The side panels of a server cabinet are released by finger, and this is the piece that the finger moves. It sits in a window in 1 mm sheet, 22.7 mm high and from 14.5 to 40.5 inboard of the panel's edge, and slides 7 mm inboard. The window must stay covered at both ends of the stroke. Behind the sheet, a separate bolt is clamped to it by a 2.9 mm tapping screw driven from inside. The bolt's seat is 16.5 behind the panel's outer face, 24 from the edge at rest. A spring of 5.5 mm diameter, lying 4.1 behind the outer face, pushes it toward the edge with 3 to 7 N and bears 33.5 from the edge. The spring's other end sits on a tab lanced from the sheet; the opening that this leaves, 5 high and from 42.5 to 49 inboard of the edge, must stay covered too. Four go into each cabinet, or 12,000 a year, for indoor use.

A finger pocket, a cover and a screw boss in one small piece, 12,000 times a year, call for a moulding. I choose PA6-GF30, which is stiff and slides on painted steel without grease.

The cup is 19 × 22. In the window that leaves exactly 7 mm of stroke, so the window's ends are the stops, and 0.35 of play above and below. Its rear wall stands at 33.5, where the spring pushes. The pocket inside is 16 × 19 and 8.3 deep.

The bezel is 47 × 28 and 2 thick. At rest it overlaps the window's outboard end by 8.5, and after the full stroke still by 1.5, so no gap opens. Inboard it reaches 53 from the edge at rest, 4 past the lanced opening, and the stroke only carries it further.

A boss about 6 mm across runs back from the cup to the bolt's seat, with a tapered pilot hole for the screw. The walls are 1.5 and the cup has 1° of draft. The mould opens straight, without slides.

The part in CadQuery (millimetres):

```python
"""Latch slider."""

import cadquery as cq

DRAFT = 1
BEZEL, BEZEL_X, CUP, CUP_X, LATCH_WALL = (47, 28, 2), -29.5, (19, 22, 7.5), -24, 1.5
LATCH_PLAY = 0.3
BOLT_H = 16.5

bezel = (
    cq.Workplane("XY", origin=(BEZEL_X, 0, -LATCH_PLAY))
    .placeSketch(cq.Sketch().rect(*BEZEL[:2]).vertices().fillet(2))
    .extrude(-BEZEL[2], taper=3)
)
cup = (
    cq.Workplane("XY", origin=(CUP_X, 0, -LATCH_PLAY))
    .placeSketch(cq.Sketch().rect(*CUP[:2]).vertices().fillet(2))
    .extrude(CUP[2] + LATCH_PLAY, taper=DRAFT)
)
# finger pocket
pocket = (
    cq.Workplane("XY", origin=(CUP_X, 0, -LATCH_PLAY - BEZEL[2]))
    .placeSketch(
        cq.Sketch()
        .rect(CUP[0] - 2 * LATCH_WALL, CUP[1] - 2 * LATCH_WALL)
        .vertices()
        .fillet(1)
    )
    .extrude(CUP[2] + LATCH_PLAY + BEZEL[2] - LATCH_WALL, taper=DRAFT)
)
# screw boss
boss = (
    cq.Workplane("XZ", origin=(CUP_X, 0, CUP[2]))
    .polyline([(1.1, 0), (3.1, 0), (2.9, BOLT_H - CUP[2]), (1.2, BOLT_H - CUP[2])])
    .close()
    .revolve(360, (0, 0, 0), (0, 1, 0))
)

result = bezel.union(cup).cut(pocket).union(boss)
```
